- Lower half of the motor pod at the end of a drone's arm. It houses and cools the speed controller and helps to clamp the arm.
- Datum: motor axis and joint plane; x points outward.
- Upper half: a round body of radius 42 with a nose to x 56, 35 mm wide at its tip. The halves stand 1.2 mm apart on a 1.5 mm gasket.
- M3 screws come down at x -84 and -69, y ±22.5. Two more go up into the upper half at (24, ±24).
- Arm tube, 35 mm outside and 32 inside, ends at x -58.2, with a 4.1 mm hole underneath at x -72.5.
- Controller 56 x 34 x 12, centred at x -4, may rise 3 mm above the joint plane.
- Lamp board 26 x 10 x 1 at x 49, behind a 25 x 7.5 lens in the nose.
- Lift 90 N and torque 3.5 N m act at the motor axis. Outdoors; 3,000 a year.

The controller's heat has to leave through a closed housing, so the cover is metal. At 3,000 a year I die-cast it in A380 with 2.3 mm walls and draft along the pull.

The controller is bonded to the floor, directly above six cast fins, each 48 mm long and 4 mm high. They run along the arm and stand in the die's direction of draw.

Half of the tube's clamp is cast on, with four lugs drilled and tapped M3. A 4 mm peg stands in the tube's hole, so the pod can't turn on the arm, and the motor stays upright without adjustment.

The joint face lies 0.6 mm back from the joint plane. Only the two screw posts reach that plane; they meet the upper half's posts and limit the gasket's squeeze to 0.3 mm. The lens opening runs out to the joint, so it needs no slide. Two small props stand behind the lamp board.

CAD program (build123d, mm):

```python
"""Pod cover. The lower half, drawn upside down: it holds the speed controller and cools it with its fins."""

import math
from build123d import *

TUBE_D, TUBE_WALL = 35, 1.5
M3_CLEAR = 3.4
SHUT_DRAFT, CAST_DRAFT = 3, 2   # the sleeve's end; lugs and screw posts
POD_R = 42
POD_FLOOR = -12
POD_WALL = 2.3
POD_SPLIT = 0.6
POD_EDGES = (1.3, 3.2)          # bevels of housing and cover
POD_SLEEVE_D, POD_SLEEVE_X, POD_SEAT_X, POD_NECK_X = 41, -95, -58, -39
NOSE_X = 56
NOSE_HALF = 22
NOSE_TIP_HALF = 17.5
POD_LUGS = [(x, s * 22.5) for x in (-84, -69) for s in (1, -1)]
POD_LUG_D = 8.5
POD_LUG_H = 8
POD_BOSSES, POD_BOSS_D = [(24, 24), (24, -24)], 7
LENS_W = 25
LENS_H = 7.5
FINS, FIN_PITCH, FIN_H, FIN_L = 6, 7, 4, 48
ESC_X = -4
LIGHT_X = 49
POD_PEG_X, POD_PEG_D = -72.5, 4                     # a peg in each half stands in the tube and keeps the motor upright


def tan(degrees):
    return math.tan(math.radians(degrees))


def polar(r, degrees, side=0.0):
    """The point r out along a direction, and side to the left of it."""
    c, s = math.cos(math.radians(degrees)), math.sin(math.radians(degrees))
    return (r * c - side * s, r * s + side * c)


def inset(points, by):
    """An anticlockwise polygon with its sides moved in; by is one figure, or one for each side."""
    by = by if isinstance(by, list) else [by] * len(points)
    lines = []
    for (x0, y0), (x1, y1), d in zip(points, points[1:] + points[:1], by):
        length = math.hypot(x1 - x0, y1 - y0)
        a, b = (y0 - y1) / length, (x1 - x0) / length
        lines.append((a, b, a * x0 + b * y0 + d))
    return [((c * e - f * b) / (a * e - d * b), (a * f - d * c) / (a * e - d * b)) for (a, b, c), (d, e, f) in zip(lines[-1:] + lines, lines)]


def faceted(points, levels):
    """Flat facets through a polygon that is inset at each (height, inset)."""
    return Solid.make_loft([Wire.make_polygon([(x, y, z) for x, y in inset(points, by)]) for z, by in levels], ruled=True)


def drafted(outline, levels):
    """The same for an outline with arcs; outline(inset) gives its sketch."""
    return Solid.make_loft([outline(by).face().outer_wire().moved(Location((0, 0, z))) for z, by in levels], ruled=True)


def oblong(x0, x1, y0, y1):
    return [(x0, y0), (x1, y0), (x1, y1), (x0, y1)]


def turned(points, axis=Axis.Z, arc=360):
    """A solid of revolution: (radius, z) about Z, or (x, radius) about X, beginning on the +y side."""
    corners = [(a, 0, b) if axis == Axis.Z else (a, b, 0) for a, b in points]
    return Solid.revolve(Face(Wire.make_polygon(corners)), arc, axis)


def peg(at, d, z0, z1, draft):
    """An upright cone that is d across at z0 and narrows toward z1."""
    return turned([(0, z0), (d / 2, z0), (d / 2 - abs(z1 - z0) * tan(draft), z1), (0, z1)]).moved(Location((*at, 0)))


def slot_peg(at, length, width, z0, z1, draft, angle=0):
    """The same with the outline of a slot."""
    wires = []
    for z, less in ((z0, 0), (z1, abs(z1 - z0) * tan(draft))):
        a, r = (length - width) / 2, width / 2 - less
        wires.append(Wire([Edge.make_line((-a, -r, z), (a, -r, z)), Edge.make_three_point_arc((a, -r, z), (a + r, 0, z), (a, r, z)),
                           Edge.make_line((a, r, z), (-a, r, z)), Edge.make_three_point_arc((-a, r, z), (-a - r, 0, z), (-a, -r, z))]))
    return Solid.make_loft(wires, ruled=True).moved(Location((*at, 0), (0, 0, angle)))


def pod_plan(wall=0.0):
    """Round under the motor, with a neck to the sleeve and a nose for the light."""
    r, neck = POD_R - wall, POD_SLEEVE_D / 2 - 0.6 - wall
    nose = math.degrees(math.asin((NOSE_HALF - wall) / r))
    with BuildSketch() as plan:
        with BuildLine():
            back = POD_SEAT_X - 4 + 1.9 * wall
            Line((back, -neck), (back, neck))
            Line((NOSE_X - wall, wall - NOSE_TIP_HALF), (NOSE_X - wall, NOSE_TIP_HALF - wall))
            for s in (1, -1):
                ThreePointArc((back, s * neck), (-45, s * (neck + 3.4)), polar(r, s * 130))
                ThreePointArc(polar(r, s * 130), (0, s * r), polar(r, s * nose))
                Line(polar(r, s * nose), (NOSE_X - wall, s * (NOSE_TIP_HALF - wall)))
        make_face()
    return plan.sketch


def pod_room(high, edge):
    """The room in a pod half, which lies above its joint face."""
    r = TUBE_D / 2
    with BuildPart() as room:
        add(drafted(pod_plan, [(0, POD_WALL), (high - POD_WALL - edge * 0.6, POD_WALL + 0.5), (high - POD_WALL, POD_WALL + 0.5 + edge * 0.6)]))
        add(turned([(POD_SLEEVE_X - 2, 0), (POD_SLEEVE_X - 2, r), (POD_SEAT_X - 0.2, r), (POD_SEAT_X, r - TUBE_WALL + 0.3), (POD_NECK_X - 1, high - POD_WALL - 1), (POD_NECK_X, 0)], Axis.X, 180))
        add(peg((POD_PEG_X, 0), POD_PEG_D, r + 0.2, r - TUBE_WALL, 3), mode=Mode.SUBTRACT)
    return room.part


def pod_form(high, edge):
    """The outer body of a pod half, with its half of the tube clamp."""
    r = POD_SLEEVE_D / 2
    with BuildPart() as form:
        add(drafted(pod_plan, [(0, 0), (high - edge, (high - edge) * tan(1.5)), (high, high * tan(1.5) + edge)]))
        add(turned([(POD_SLEEVE_X - 2, 0), (POD_SLEEVE_X - 2, r), (POD_SEAT_X, r), (POD_NECK_X, high - 0.6), (POD_NECK_X, 0)], Axis.X, 180))
        split(bisect_by=Plane(origin=(POD_SLEEVE_X, 0, r), z_dir=(1, 0, -tan(SHUT_DRAFT))))
        add([peg(at, POD_LUG_D, 0, POD_LUG_H, CAST_DRAFT) for at in POD_LUGS])
        (x0, y), (x1, _) = POD_LUGS[0], POD_LUGS[-1]
        add([slot_peg(((x0 + x1) / 2, s * (y - 1.5)), x1 - x0 + 16, POD_LUG_D, 0, 3.5, CAST_DRAFT) for s in (1, -1)])
    return form.part


def joint_gap(posts):
    """Half the gap between the halves, which the gasket fills; the two posts meet and limit its squeeze."""
    return Solid.make_box(200, 100, POD_SPLIT + 1, Plane((-120, -50, -1))).cut(*posts)


def cover_room():
    posts = [peg(at, POD_BOSS_D, 0, -POD_FLOOR, -CAST_DRAFT) for at in POD_BOSSES]
    props = [faceted(oblong(LIGHT_X - 4, LIGHT_X, y - 1.2, y + 1.2), [(4, 0.2), (-POD_FLOOR, 0)]) for y in (-10, 10)]       # behind the light board
    window = faceted(oblong(NOSE_X - POD_WALL - 1, NOSE_X + 1, -LENS_W / 2, LENS_W / 2), [(0, 0), (LENS_H + POD_SPLIT, 0.4)])
    return pod_room(-POD_FLOOR, POD_EDGES[1]).cut(*posts, *props).fuse(window)


drilled = True

with BuildPart() as cover:
    add(pod_form(-POD_FLOOR, POD_EDGES[1]))
    add([slot_peg((ESC_X, FIN_PITCH * (k - (FINS - 1) / 2)), FIN_L, 2.4, -POD_FLOOR - 0.5, -POD_FLOOR + FIN_H, 3) for k in range(FINS)])
    add(cover_room(), mode=Mode.SUBTRACT)
    add(joint_gap([peg(at, POD_BOSS_D, 0, -POD_FLOOR, -CAST_DRAFT) for at in POD_BOSSES]), mode=Mode.SUBTRACT)
    add([peg(at, M3_CLEAR, 0, -POD_FLOOR, -CAST_DRAFT) for at in POD_BOSSES], mode=Mode.SUBTRACT)
    if drilled:
        add([peg(at, 3, 0, POD_LUG_H, 0) for at in POD_LUGS], mode=Mode.SUBTRACT)        # M3

result = cover.part
```
